- Curved wall of a centrifugal fan's housing in an air shower: it gathers the air round the impeller and leads it up to the outlet.
- Datum: impeller axis, seen from the inlet; x right, y up, mm.
- Impeller: 300 across, backward-curved blades, 2750 rpm, anticlockwise.
- Two flat side plates, 100 apart inside, close the housing. They reach from x -220 to 270 and down to y -248. Their top is at y 195, or 202.2 to the right of x 120; the upper left corner is rounded to 205.
- Outlet: a flange with its underside at y 202.2 and an opening from x 130 to 260, over the full 100.
- Flow 730 m³/h at about 840 Pa.
- Air has passed only a coarse filter.
- 300 a year.

A scroll should widen steadily in the direction of rotation, so that the air keeps its speed while more of it joins. Four arcs with inner radii of 170, 195, 220 and 245 come close to a spiral and are easy to roll. The gap to the impeller is 24 mm at the tongue, then 35 above, 60 on the left, 85 below and 110 on the right.

At the tongue the sheet turns back round a 10 mm inside radius and runs up as the outlet's near wall. A blunt nose makes less noise than a sharp edge when blades pass. Both ends stop under the flange, flush with its 130 opening.

The wrap is one laser-cut strip, 100 wide and about 1.47 m long, of 1.2 mm DC01. Welded to both side plates, it spans only 100 mm: 0.00084 MPa x 100²/(2 x 1.2²) = 3 MPa. The plates stand about 9 mm or more beyond it round the scroll, which leaves room for the weld. Powder coat follows.

The model, in FreeCAD:

```python
"""Scroll wrap. A spiral of four arcs, from the tongue round to the outlet."""

import math

import FreeCAD as App
import Part
from FreeCAD import Vector

T = 1.2
T_PLATE = 2
LOW_SEAM = 590
RAIL = 60
DECK = LOW_SEAM - RAIL / 2
PORT_GAP = 4
FAN_AT = (230, 25, 350)
SCROLL = 100
SCROLL_TOP, SCROLL_BACK, SCROLL_BOTTOM, OUTLET = 185, 210, 235, (130, 260)
TONGUE, SCROLL_RADII = 70, (10, 170, 195, 220, 245)
OUTLET_GAP = 13
PLENUM_Z = DECK + T + PORT_GAP + T_PLATE  # the top of the floor of the plenum, the air box above the fan; it lies on a gasket pressed to PORT_GAP
OUTLET_Y = PLENUM_Z - OUTLET_GAP - T_PLATE - FAN_AT[2]


def rounded(points, radii):
    """Closed wire through the points, each corner rounded to its radius. A radius of 0 leaves it sharp."""
    corners = []
    for k, (p, r) in enumerate(zip(points, radii)):
        a = (points[k - 1] - p).normalize()
        b = (points[(k + 1) % len(points)] - p).normalize()
        half = a.getAngle(b) / 2
        start, end = p + a * (r / math.tan(half)), p + b * (r / math.tan(half))
        middle = p + (a + b).normalize() * (r / math.sin(half) - r)
        corners.append((start, middle, end))
    edges = []
    for r, (start, middle, end), following in zip(radii, corners, corners[1:] + corners[:1]):
        if r > 0:
            edges.append(Part.Arc(start, middle, end).toShape())
        edges.append(Part.LineSegment(end, following[0]).toShape())
    return Part.Wire(edges)


def bent(points, t=T, radii=None):
    """Section of a folded sheet. The metal lies left of the line; each inside radius is t, or is taken from radii."""
    line = [Vector(x, y, 0) for x, y in points]
    ways = [(b - a).normalize() for a, b in zip(line, line[1:])]
    lefts = [Vector(-w.y, w.x, 0) for w in ways]
    other = [p + (a + b) * (t / (1 + a.dot(b))) for p, a, b in zip(line, lefts[:1] + lefts, lefts + lefts[-1:])]
    line_radii, other_radii = [0], [0]
    for k, r in enumerate(radii or [t] * (len(line) - 2), 1):
        turns_left = ways[k - 1].cross(ways[k]).z > 0
        line_radii.append(r + t if turns_left else r)
        other_radii.append(r if turns_left else r + t)
    line_radii.append(0)
    other_radii.append(0)
    return Part.Face(rounded(line + other[::-1], line_radii + other_radii[::-1]))


line = [(OUTLET[0], OUTLET_Y), (OUTLET[0], SCROLL_TOP - TONGUE), (OUTLET[0] - TONGUE, SCROLL_TOP), (-SCROLL_BACK, SCROLL_TOP),
        (-SCROLL_BACK, -SCROLL_BOTTOM), (OUTLET[1], -SCROLL_BOTTOM), (OUTLET[1], OUTLET_Y)]
result = bent(line[::-1], T, SCROLL_RADII[::-1]).extrude(Vector(0, 0, SCROLL))
Part.show(result)
```
